A round copper-graphite brush, 25 mm in diameter and 36 mm long, presses on the back of a turning steel plate and takes 150 A from it. The part guides the brush and the 23 mm spring behind it, which is 28 mm long when fitted. It hangs under a flat copper bar whose face is 32 mm from the brush's axis, by two M6 screws 37 and 55 mm behind the part's front. That front stands 4 mm from the plate. Similar units may sit beside it at 36 mm pitch. The brush's braid ends in a lug 14 mm wide and must come out at the back, so that brushes change without soldering. A sheet guard screws to either side, 22 mm above the brush's axis and 12 mm behind the front. Make 160 a year.

Brush and spring set the bore: 36 + 28 mm, less the 4 mm gap in front, is 60 mm deep. At 25.2 mm it leaves the brush 0.2 mm to slide. Behind it, 12 mm of metal takes the spring, with a 17 mm hole through which braid and lug pull out.

The block is 35 mm wide, which leaves 1 mm to a neighbour and 4.9 mm of wall beside the bore. It is 50 mm high and 72 mm long.

Brass C360 conducts well against the copper bar and cuts cleanly. The block is sawn from flat bar, and one deep bore is most of the machining.

The two M6 threads for the bar are 13 mm deep and stop above the bore, so no screw can touch the brush. Both sides have an M6 thread for the guard, so there is no left or right version.

The part in build123d (millimetres):

```python
"""Brush holder. The mouth is at z = 0, the bar at y = BRUSH_DROP."""

import functools
import math
from build123d import *

PITCH = {4: 0.7, 6: 1, 8: 1.25, 10: 1.5, 12: 1.75, 16: 2}
TAIL_PLATE_Y = 190
BAR_Y = 140
HOLDER_W, HOLDER_H, HOLDER_L, HOLDER_GAP = 35, 50, 72, 4            # no fingertip enters between holder and plate (ISO 13857)
HOLDER_SCREWS, HOLDER_TAP, BRUSH_DROP = (BAR_Y - 9, BAR_Y + 9), 13, 32
BRUSH_D = 25
BRUSH_BORE = 60
BRAID_HOLE = 17
HOLDER_Y = TAIL_PLATE_Y - HOLDER_GAP
HOOD_SCREW, HOOD_TAP = (22, -12), 11                                # y and z in a holder's side
HIGH = (Align.CENTER, Align.CENTER, Align.MAX)


def polygon(points, plane=Plane.XY, radii=()):
    """A closed outline; radii lists (corner, radius)."""
    turning = sum(a[0] * b[1] - b[0] * a[1] for a, b in zip(points, [*points[1:], points[0]]))
    with BuildSketch(plane) as sketch:
        Polygon(*(points if turning > 0 else points[::-1]), align=None)
        for corner, radius in radii:
            fillet(sketch.vertices().sort_by_distance(corner)[0], radius)
    return sketch.sketch


def half_section(points, radii=()):
    """Radius and height, to be revolved about Z."""
    return polygon(points, Plane.XZ, radii)


def drilled(d, depth, z=0):
    """Half section of a blind hole from z downward, with the point of a 140 degree drill."""
    return half_section([(0, z), (d / 2, z), (d / 2, z - depth), (0, z - depth - d / 2 * math.tan(math.radians(20)))])


@functools.cache
def tapped(d, depth):
    """A blind tapped hole from z = 0 downward: the thread, and three pitches of core hole under it."""
    with BuildPart() as hole:
        revolve(drilled(round(d - PITCH[d] + 0.01, 1), depth + 3 * PITCH[d]), Axis.Z)
        Cylinder(d / 2, depth, align=HIGH)
    return hole.part


with BuildPart() as holder:
    with Locations((0, BRUSH_DROP - HOLDER_H / 2, 0)):
        Box(HOLDER_W, HOLDER_H, HOLDER_L, align=HIGH)
    CounterSinkHole(BRUSH_D / 2 + 0.1, BRUSH_D / 2 + 0.6, BRUSH_BORE, 90)
    Hole(BRAID_HOLE / 2)
    with Locations(*[Pos(0, BRUSH_DROP, y - HOLDER_Y) * Rot(-90, 0, 0) for y in HOLDER_SCREWS]):
        add(tapped(6, HOLDER_TAP), mode=Mode.SUBTRACT)
    with Locations(*[Pos(side * HOLDER_W / 2, *HOOD_SCREW) * Rot(0, side * 90, 0) for side in (-1, 1)]):
        add(tapped(6, HOOD_TAP), mode=Mode.SUBTRACT)

result = holder.part
```
